- Purpose: spread the load of six screws over the thin-walled cup of a strain wave gear, so that friction carries the output torque.
- Datum: the inside face of the cup's boss, on the gear axis.
- Cup: boss 40 mm across and 3 mm thick, with a 20 mm bore. Just outside the boss the floor flexes at every turn of the motor and must not be touched.
- Screws: M5 x 12 button heads, 9.5 mm across and 2.75 high, on 30 mm, first at 50°. They thread into a flange 5.3 to 10.3 mm below the datum.
- Above: a coupling 20 mm across at its end turns 4 mm from the datum, with a 7.6 mm screw head at its centre reaching to 2.8 mm.
- Output torque: 50 N m. Greased.
- Needed: 20 a year.

Friction has to carry 50 N m at a 15 mm radius, or 3.3 kN. At a coefficient of 0.15 that takes 22 kN of clamping, 3.7 kN a screw. That holds for clean, dry metal; with grease in the joint, at about 0.1, it would take 5.6 kN a screw. The torque crosses every joint from the cup to the flange, so degrease all the faces that the screws clamp, from this ring down to the flange, before they meet, and grease the gear afterwards. Steel is three times as stiff as aluminium, so a thin ring of it spreads that load better; I use 42CrMo4, turned and blackened.

It is 39.4 mm across, which supports the heads almost to their outer edges and stays inside the 40 mm boss. The underside edge is rounded by 0.6 mm, so contact ends before the flexing floor begins.

At 2 mm thick it spreads the load and still leaves 4.7 mm of each screw in the flange. It also stays 0.8 mm below the coupling's centre screw. A 19.98 mm spigot, 2 mm long, centres it in the cup's bore, so the 5.5 mm screw holes need only clear. A 16 mm hole runs through the middle.

CAD program (FreeCAD, mm):

```python
"""Clamp ring. Spreads the screws' load over the flexspline's boss, and is centred in its bore"""

import math
import FreeCAD as App
import Part
from FreeCAD import Vector

LEAD_IN = 0.3
SLIP = 0.02  # play of a pilot, off the shaft
M5_CLEAR = 5.5
OUTPUT_BORE, OUTPUT_PCD, OUTPUT_SCREWS, OUTPUT_ANGLE = 20, 30, 6, 50
CLAMP_D, CLAMP_T, CLAMP_EDGE, CLAMP_SPIGOT_L, CLAMP_BORE = 39.4, 2, 0.6, 2, 16  # inside the boss and rounded, so that the diaphragm flexes clear of it


def polar(radius, angle):
    return (radius * math.cos(math.radians(angle)), radius * math.sin(math.radians(angle)))


def spread(count, first=0):
    return tuple(first + k * 360 / count for k in range(count))


def circle_of(pcd, angles, z=0):
    return [Vector(*polar(pcd / 2, angle), z) for angle in angles]


def rims(part, *rings):
    """The circular edges about the axis, each given as (diameter, z)."""
    return [e for e in part.Edges if isinstance(e.Curve, Part.Circle)
            and any(abs(e.Curve.Radius - d / 2) < 0.001 and (e.Curve.Center - Vector(0, 0, z)).Length < 0.001 for d, z in rings)]


ring = Part.makeCylinder(CLAMP_D / 2, CLAMP_T)
spigot = Part.makeCylinder((OUTPUT_BORE - SLIP) / 2, CLAMP_SPIGOT_L, Vector(0, 0, -CLAMP_SPIGOT_L))
ring = ring.fuse(spigot).removeSplitter()
ring = ring.makeFillet(CLAMP_EDGE, rims(ring, (CLAMP_D, 0)))
ring = ring.makeChamfer(LEAD_IN, rims(ring, (OUTPUT_BORE - SLIP, -CLAMP_SPIGOT_L)))

bottom = -CLAMP_SPIGOT_L - 1
through = CLAMP_SPIGOT_L + CLAMP_T + 2
holes = [Part.makeCylinder(CLAMP_BORE / 2, through, Vector(0, 0, bottom))]
for point in circle_of(OUTPUT_PCD, spread(OUTPUT_SCREWS, OUTPUT_ANGLE), bottom):
    holes.append(Part.makeCylinder(M5_CLEAR / 2, through, point))

result = ring.cut(holes)
Part.show(result)
```
